A laser's output head, a 30 mm barrel of 320 g, lies in a half-round saddle and must be held so that knocks of ten times its weight don't shift the beam. The saddle ends level with the barrel's axis, is 36 long and 42 wide, and has four M3 threads, 8 deep, at 12 along and 18 across from its middle; a lid 31 above the axis limits the height. The upper half is wanted here, for 500 heads a year, and it has to come off whenever a fibre is changed, without marking the barrel.

I make it a block with the saddle's own plan, 36 x 42, milled from 6061 with a 30 mm half-round along its underside. A bent strap would be cheaper, but it would press on a line and could mark the barrel.

The block starts 1 mm above the axis. Without that gap the two halves could meet before the barrel is tight. It reaches to 20 above the axis, which leaves 5 of metal over the barrel and room for the screws' heads under the lid.

Four plain 3.4 holes take M3 screws 25 long, of which 5 mm engage in the saddle. A knock of ten times its weight is 0.32 x 98 = 31 N. Even 100 N from each screw would hold 2 x 400 x 0.15 = 120 N by friction. The holes leave just 1.3 mm to the barrel and to the outside, so they are drilled in a jig that keeps them in place.

The part in FreeCAD (millimetres):

```python
"""Collimator clamp, drawn where it stands in the laser head: x runs along the barrel and z up, and the saddle's middle, on the barrel's axis,
is at (85, -14, 37)."""

import FreeCAD as App
import Part
from FreeCAD import Vector

CLEAR = {2.5: 2.9, 3: 3.4, 4: 4.5, 5: 5.5, 6: 6.6, 8: 9}
BEAM_Y = -14
BEAM_Z = 37
COLLIMATOR_D, SADDLE_X, SADDLE, CLAMP_T, CLAMP_GAP = 30, 85, (36, 42), 20, 1

SADDLE_SCREWS = [(SADDLE_X + x, BEAM_Y + y) for x in (-12, 12) for y in (-18, 18)]

half = Part.makeBox(
    SADDLE[0], SADDLE[1], CLAMP_T - CLAMP_GAP,
    Vector(SADDLE_X - SADDLE[0] / 2, BEAM_Y - SADDLE[1] / 2, BEAM_Z + CLAMP_GAP),
)
barrel = Part.makeCylinder(
    COLLIMATOR_D / 2, 2 * SADDLE[0], Vector(SADDLE_X - SADDLE[0], BEAM_Y, BEAM_Z), Vector(1, 0, 0)
)
clamp_holes = [
    Part.makeCylinder(CLEAR[3] / 2, CLAMP_T + CLAMP_GAP, Vector(x, y, BEAM_Z))
    for x, y in SADDLE_SCREWS
]

result = half.cut([barrel, *clamp_holes])
Part.show(result)
```
